When a robot's lift rises, a sleeve under its top plate has to keep filling the opening in a fixed lid. The plate is 380 × 304 mm, and the sleeve hangs from its underside. The lid's opening is 388 × 312 mm with 8 mm corners, and the lid's underside is 8 mm above the plate's at the lowest position. Travel is 605 mm. No gap may admit a fingertip, so 4 mm is the most allowed. M6 screws come down through the plate at x = −150, 0 and 150, 15 mm in from each long edge. Design the half that covers one long side and half of each short side, 400 a year. It rides on the lift, so weight counts.

At full height the lid is 605 − 8 = 597 mm below the plate's underside. I make the sleeve 630 mm long, so 33 mm still stands in the lid.

A closed box would trap the press brake's punch, while a U opens freely. Each half is therefore a U, 380 mm wide with sides of 152 mm, and two alike meet in the middle of the short sides. Outer corners of 4 mm radius keep the 4 mm gap even round the lid's corners.

In 2 mm aluminium 5052 a half weighs about 2.3 kg, a third of what steel would, and this alloy bends and welds well. A 27 mm flange turns inward at the top and takes three self-clinching M6 nuts. The short sides run up to the plate beside it, so the top is closed too, but for small bend reliefs at the corners. Their edge lies 4 mm below the plate, where the flange's bend begins, from the flange's end round the corner and along the first 12 mm of each short side. Reliefs cut 0.5 mm deeper, to stay clear of the bend, would leave 4.5 mm, 0.5 mm over the limit for a fingertip.

The part in build123d (millimetres):

```python
"""Sleeve half. The plate's underside is at z = 1250 and its middle at x = 0, y = 0, where the two halves meet."""

import math
from collections import namedtuple
from functools import cache
from build123d import *

X, Y, Z = Vector(1, 0, 0), Vector(0, 1, 0), Vector(0, 0, 1)
BOTH = (-1, 1)
SHEET_T = 2
BEND_R = 2
MAST_TOP = 1250
SLEEVE_FRONT, SLEEVE_REAR, SLEEVE_W, SLEEVE_LOW = -270, 110, 304, 620  # it rises with the top plate, and fills the lid's opening over the whole stroke
FLANGE = 25
FOLD = SHEET_T + BEND_R
Bore = namedtuple("Bore", "at way d depth pitch thread sink ream", defaults=(0, 0, 0, False))
CLINCH = {4: (5.4, 7.9, 2), 6: (8.7, 11, 4)}  # self-clinching nuts: shank, body, height


def plain(points, way, d, wall, sink=0, ream=False):
    """Holes through a wall."""
    return [Bore(Vector(p), way, d, wall, sink=sink, ream=ream) for p in points]


def clinched(points, way, m, wall=SHEET_T):
    """Holes for self-clinching nuts, which sit on the far face."""
    return plain(points, way, CLINCH[m][0], wall)


def outline(points):
    """A face from corners (x, y) or (x, y, radius)."""
    corners, edges, ends = [Vector(*p[:2]) for p in points], [], []
    for k, (p, corner) in enumerate(zip(points, corners)):
        r = p[2] if len(p) > 2 else 0
        back, on = (corners[k - 1] - corner).normalized(), (corners[(k + 1) % len(points)] - corner).normalized()
        half = math.radians(back.get_angle(on)) / 2
        leg = r / math.tan(half) if r else 0
        ends.append((corner + back * leg, corner + on * leg))
        if r:
            edges.append(Edge.make_three_point_arc(ends[-1][0], corner + (back + on).normalized() * (r / math.sin(half) - r), ends[-1][1]))
    edges += [Edge.make_line(a[1], b[0]) for a, b in zip(ends, ends[1:] + ends[:1]) if (a[1] - b[0]).length > 1e-6]
    face = Face(Wire(edges))
    return face if face.normal_at().Z > 0 else -face


def rounded(points, r):
    return [(x, y, r) for x, y in points]


def box_of(x0, x1, y0, y1, r=0):
    return rounded([(x0, y0), (x1, y0), (x1, y1), (x0, y1)], r)


def offset_left(points, by, closed=False):
    """The same line of corners, moved to its left."""
    corners, out = [Vector(*p[:2]) for p in points], []
    for k, corner in enumerate(corners):
        before = corner - corners[k - 1] if k or closed else corners[1] - corner
        after = corners[(k + 1) % len(corners)] - corner if k < len(corners) - 1 or closed else before
        a, b = Z.cross(before.normalized()), Z.cross(after.normalized())
        moved = corner + (a + b) * (by / (1 + a.dot(b)))
        out.append((moved.X, moved.Y))
    return out


def strip(points):
    """The section of a bent sheet, which lies to the left of the points."""
    turns = [0, *((Vector(*b) - Vector(*a)).cross(Vector(*c) - Vector(*b)).Z for a, b, c in zip(points, points[1:], points[2:])), 0]
    right = [(*p, 0 if not t else FOLD if t > 0 else BEND_R) for p, t in zip(points, turns)]
    left = [(*p, 0 if not t else BEND_R if t > 0 else FOLD) for p, t in zip(offset_left(points, SHEET_T), turns)]
    return outline(right + left[::-1])


def flange(start, end, out, inward, height):
    """Folds a flange inward; start and end lie on the finished outer corner."""
    start, end = Vector(start), Vector(end)
    section = Plane(origin=start, x_dir=out, z_dir=out.cross(inward)) * strip([(-FOLD - 1, 0), (0, 0), (0, height)])
    extrude(section, amount=(end - start).length, dir=(end - start).normalized())


def slab(points, z, thickness, mode=Mode.ADD, plane=Plane.XY):
    extrude(plane.offset(z) * outline(points), amount=thickness, dir=plane.z_dir, mode=mode)


def block(x0, x1, y0, y1, z0, z1, r=0, mode=Mode.ADD):
    slab(box_of(x0, x1, y0, y1, r), z0, z1 - z0, mode)


def tap_drill(bore):
    return round(round((bore.d - bore.pitch) * 10 + 0.01) / 10, 1)


def is_blind(bore):
    return 0 < bore.thread < bore.depth


@cache
def cutter(d, depth, core, thread, sink):
    mouth = [(sink / 2 + 1.5, -1.5), (d / 2, (sink - d) / 2)] if sink else [(d / 2, -1)]
    floor = [(d / 2, thread), (core / 2, thread), (core / 2, depth), (0, depth + 0.3 * core)] if core else [(d / 2, depth + 1), (0, depth + 1)]
    return Solid.revolve(Plane.XZ * outline([(0, mouth[0][1]), *mouth, *floor]), 360, Axis.Z)


def drill(bores):
    add([Plane(origin=b.at, z_dir=b.way) * cutter(b.d, b.depth, tap_drill(b) if is_blind(b) else 0, b.thread, b.sink) for b in bores], mode=Mode.SUBTRACT)


SLEEVE_L = SLEEVE_REAR - SLEEVE_FRONT
SLEEVE_NUTS = clinched([(x, 15 - SLEEVE_W / 2, MAST_TOP) for x in (-150, 0, 150)], -Z, 6)

half, side = SLEEVE_L / 2, -SLEEVE_W / 2
with BuildPart() as sleeve:
    block(FOLD - half, half - FOLD, side, side + SHEET_T, SLEEVE_LOW, MAST_TOP - FOLD)
    flange((FLANGE - half, side, MAST_TOP), (half - FLANGE, side, MAST_TOP), Z, Y, FLANGE + 2)
    for i in BOTH:  # the corner's relief is as deep as the top bend, and no deeper: a fingertip must not enter
        flange((i * half, side, SLEEVE_LOW), (i * half, side, MAST_TOP - FOLD), X * i, Y, -side)
        block(*sorted((i * half, i * (half - SHEET_T))), side + 3 * FOLD, 0, MAST_TOP - FOLD, MAST_TOP)
    drill(SLEEVE_NUTS)

result = sleeve.part
```
